A wire feeder rides on a welding robot's elbow, on a small welded table of which this is the top (1,200 a year). Take the axis of the post below as datum: the post is a closed square aluminium tube of 50 mm, and the table's foot, 70 mm lower, is held by four M6 cap screws at x = ±26 and y = ±36 mm, which must be tightened from above with the table welded up. The feeder weighs 90 N, its middle lies at y = −22 mm, and its M8 feet stand 50 mm apart across and 150 to 170 mm apart along y, depending on the make.

The top has to weld to the post and weigh little out on the arm, so it is a laser-cut plate of 5052-H32, 5 mm thick.

It is 90 by 210 mm and centred under the feeder, so it overhangs the post more on one side. Four slots, 9 mm wide with 14 mm of travel, take M8 feet from 146 to 174 mm apart. Four 12 mm holes stand straight above the foot's screws and let a hex key through. A fifth opens into the post, so that the air inside can escape while it is welded shut.

The weakest section runs through two of the key holes, 91 mm from the far edge. If the whole 90 N pressed on that edge, the stress would be 90 × 91 / (66 × 5² / 6) = 30 MPa. That is low even for plate softened by the weld.

CAD program (build123d, mm):

```python
"""Table top. The origin is the middle of the plate's underside, so the post's axis stands at y = +22."""

from build123d import *

def corners(width, height, centre=(0, 0)):
    return [(centre[0] + a * width / 2, centre[1] + b * height / 2) for a, b in ((1, 1), (-1, 1), (-1, -1), (1, -1))]


CLEARANCE = {3: 3.4, 4: 4.5, 5: 5.5, 6: 6.6, 8: 9, 10: 11, 16: 18}
TABLE_SCREWS = (52, 72)
TABLE_T = 5
TABLE_TOP, TABLE_TOP_Y = (90, 210), -22
TABLE_SLOTS = corners(50, 160)  # for a wire feeder


def cut_circles(points, diameter):
    with Locations(*points):
        Circle(diameter / 2, mode=Mode.SUBTRACT)


with BuildPart() as top:
    with BuildSketch():
        RectangleRounded(*TABLE_TOP, 6)
        with Locations(*TABLE_SLOTS):
            SlotCenterToCenter(14, CLEARANCE[8], rotation=90, mode=Mode.SUBTRACT)
        cut_circles([*corners(*TABLE_SCREWS, (0, -TABLE_TOP_Y)), (0, -TABLE_TOP_Y)], 12)  # ways for the driver, and the post's vent
    extrude(amount=TABLE_T)

result = top.part
```
